Design the removable front half of the clamp that holds an oxy-fuel torch on its lifter; 20 are needed a year.

The torch barrel is brass, 35 mm in diameter and upright. Take its axis as x = y = 0 and the clamp's mid-height as z = 0. The rear half exists: 84 mm wide and 56 mm high, with its flat face at y = −0.5 and the matching half bore. It has four M6 threads, 14 mm deep, at x = ±34, z = ±18.

Torch, valves and hoses weigh up to 10 kg and must not slip when the gantry starts at 1.7 m/s2. An igniter clipped to the barrel reaches up to z = −40. The flame burns 230 mm below. The torch should come out forwards without removing the rear half.

The cap must grip without marking soft brass, so it needs a long, even seat rather than a narrow band. It takes the rear half's 84 x 56 mm outline and ends 12 mm above the igniter.

Its flat face stands at y = 0.5. Together with the rear half, that leaves a 1 mm slit, so the screws close on the barrel before the faces can meet. The 35 mm bore is just short of a half circle, and the torch comes straight out once the cap is off.

I mill it from 6061, which stays light on the moving slide, and anodise it. The block is 32.5 mm deep, with 15.5 mm of metal ahead of the barrel so that it hardly bows. Four 6.6 mm holes take M6 x 45 screws, which engage for 11.5 mm.

The model, in build123d:

```python
"""Oxy clamp cap.

y counts from the back of the rear half, so the barrel's axis stands at x = 0, y = 45; z = 0 is the clamp's mid-height.
"""

from build123d import *

RIGHT = (1, 0, 0)
BACK = (0, 1, 0)
FRONT = (0, -1, 0)


def grid(xs, ys):
    return [(x, y) for x in xs for y in ys]


def pair(distance, middle=0):
    return (middle - distance / 2, middle + distance / 2)


CLEAR = {3: 3.4, 4: 4.5, 5: 5.5, 6: 6.6, 8: 9, 10: 11, 12: 13.5, 16: 17.5, 20: 22}
CLAMP_WIDE = 84
CLAMP_HIGH = 56
CLAMP_AXIS = 45
CLAMP_FRONT = 78
CLAMP_SLIT = 1
CLAMP_SCREWS = grid(pair(68), pair(36))
OXY_BARREL = 35
FROM_BASE = (Align.CENTER, Align.CENTER, Align.MIN)


def facing(way, spot=(0, 0, 0)):
    """A place whose +z points the given way."""
    way = Vector(way)
    return Plane(spot, x_dir=BACK if abs(way.X) > 1e-6 else RIGHT, z_dir=way).location


def at_y(y, spots):
    return [(x, y, z) for x, z in spots]


def boss(spots, way, d, long, mode=Mode.ADD):
    with Locations(*[facing(way, spot) for spot in spots]):
        Cylinder(d / 2, long, align=FROM_BASE, mode=mode)


def hole(spots, way, d, deep):
    boss(spots, way, d, deep, Mode.SUBTRACT)


def rectangle(xs, ys, corner=0, mode=Mode.ADD):
    with Locations((sum(xs) / 2, sum(ys) / 2)):
        size = abs(xs[1] - xs[0]), abs(ys[1] - ys[0])
        RectangleRounded(*size, corner, mode=mode) if corner else Rectangle(*size, mode=mode)


def rounds(spots, d):
    with Locations(*spots):
        Circle(d / 2, mode=Mode.SUBTRACT)


barrel = OXY_BARREL

with BuildPart() as part:
    with BuildSketch():
        rectangle(pair(CLAMP_WIDE), (CLAMP_AXIS + CLAMP_SLIT / 2, CLAMP_FRONT))
        rounds([(0, CLAMP_AXIS)], barrel)
    extrude(amount=CLAMP_HIGH / 2, both=True)
    hole(at_y(CLAMP_FRONT, CLAMP_SCREWS), FRONT, CLEAR[6], CLAMP_FRONT)

result = part.part
```
